- Closes a slot in a metal bulkhead where ten leads enter an electronics box.
- Datum: the box's mid-plane, at the leads' height. Left is minus.
- Slot: from -78 to 23, from 5.5 below to 6.5 above.
- Leads, position and diameter: -73, 4; -66, 3; -59.5, 4.5; -51.5, 6.5; -43.5, 4.5; -36, 4; -19, 3; -7, 3; 5, 3.5; 18, 4.
- The leads arrive with plugs fitted, up to 12 x 9 mm, and must be replaceable one at a time.
- They are clamped 5 mm behind the bulkhead's front face, so they hardly move here. The clamp's lower half stands behind the whole slot, up to the leads' line; it must be lifted out before a plug is passed through.
- Drips, dust and damp. 100 a year.

A plug is larger than its lead, so a closed hole cannot both pass the one and grip the other. One slit on the leads' line solves it. The sheet opens for the plug, then closes round the lead.

I choose EPDM, which flexes and stands damp. A 2 mm sheet is too thick for the largest plug: pushed in, the plug folds both lips into the slot, and 9 + 2 x 2 = 13 mm does not pass through 12 mm. The sheet is therefore 1 mm thick, and the plug needs 9 + 2 x 1 = 11 mm. It is cut flat from self-adhesive sheet.

Each lead has a hole 0.4 mm smaller than itself, so the rubber grips it. The slit runs from the first hole to the last, at -73 and 18. It stops 5 mm short of the slot at both ends, which keeps the two lips joined. Made 0.2 mm wide, it would stay open to dust and damp between the leads. It is cut with one stroke of a knife, which takes no rubber away, so that the lips meet. The 0.02 mm gap in the model only marks that stroke.

The sheet is 109 x 20 mm. It laps the slot by 4 mm all round for the adhesive, with 3 mm corner radii.

The model, in CadQuery:

```python
"""Cable seal, drawn flat: x runs from the box's mid-plane, y is height, with the leads' line at y = 109, and z = 0 is the glued face."""

import cadquery as cq

CROSSING = {"left motor": (-73, 4), "sonar": (-66, 3), "mast servo": (-59.5, 4.5), "zoom": (-51.5, 6.5), "wide": (-43.5, 4.5), "tilt servo": (-36, 4),
            "laser": (-19, 3), "pan servo": (-7, 3), "fold servo": (5, 3.5), "right motor": (18, 4)}
LEAD_Z = 109
LEAD_GRIP = 0.4
SLOT_X = (-78, 23)
REAR_SLOT_Z = (103.5, 115.5)
SEAL_T = 1  # the largest plug folds both lips into the slot and must still pass
SEAL_LAP = 4


def slot_cover(slot, slit):
    """A rubber sheet over a bulkhead's slot; its slit opens to let the plugs through."""
    left, right = CROSSING["left motor"][0], CROSSING["right motor"][0]
    return (
        cq.Workplane("XY")
        .moveTo(sum(SLOT_X) / 2, sum(slot) / 2)
        .rect(SLOT_X[1] - SLOT_X[0] + 2 * SEAL_LAP, slot[1] - slot[0] + 2 * SEAL_LAP)
        .extrude(SEAL_T)
        .edges("|Z")
        .fillet(3)
        .moveTo((left + right) / 2, slit)
        .rect(right - left, 0.02)
        .cutBlind(SEAL_T)  # a hairline that marks one stroke of the knife; no rubber is taken away
    )


seal = slot_cover(REAR_SLOT_Z, LEAD_Z)
for x, d in CROSSING.values():
    seal = seal.moveTo(x, LEAD_Z).circle((d - LEAD_GRIP) / 2).cutBlind(SEAL_T)  # it closes round its lead

result = seal
```
